- Holds the oil round the cylinder of a foot-pumped hydraulic ram.
- Two neighbours clamp it end to end, with their shoulders 212 mm apart.
- Each has a spigot of 75.8 mm diameter with a 71 x 3 O-ring; one reaches 12 mm into the tank, the other 11 mm.
- Both shoulders are 80 mm across.
- The cylinder inside is 50 mm in diameter.
- The ram needs 203 cm³ for a full stroke.
- No working pressure, only the clamping force. The outside meets cutting oil and knocks from loads.
- 2,000 a year.

With no pressure to hold, a plain steel tube will do: S355, 80 mm outside with a 3 mm wall, flush with both shoulders. Between the spigots the ring of oil has room for 2,337 mm² x 189 mm = 0.44 l, twice what the ram takes.

A tube's raw bore is no seat for an O-ring, so both ends are bored to 76 mm over 13 mm. This leaves 0.2 mm on the spigots and a 2 mm wall. A taper from 77.4 mm leads each ring in without cutting it. The ends are faced square because the clamping force passes through them.

Both ends are the same, so the tube can't be fitted the wrong way round. It is powder coated on the outside only, with the end faces and the inside masked: a coat of 0.08 mm in the seats would take 0.16 mm of the 0.2 mm on the spigots.

CAD program (FreeCAD, mm):

```python
"""Tank."""

import FreeCAD as App
import Part
from FreeCAD import Vector

SPIGOT_L = 12
TANK_D = 80
TANK_T = 3
TANK_L = 212
TANK_BORE = 76
TANK_SEAT = [(TANK_BORE + 1.4, 0), (TANK_BORE, 2), (TANK_BORE, SPIGOT_L + 1)]


def turned(*profile):
    """A round piece about z, from its half section as diameter, z."""
    points = [Vector(d / 2, 0, z) for d, z in profile]
    section = Part.Face(Part.makePolygon(points + points[:1]))
    return section.revolve(Vector(0, 0, 0), Vector(0, 0, 1), 360)


end = [(TANK_D, 0), *TANK_SEAT, (TANK_D - 2 * TANK_T, SPIGOT_L + 1)]

result = turned(*end, *[(d, TANK_L - z) for d, z in end[::-1]])
Part.show(result)
```
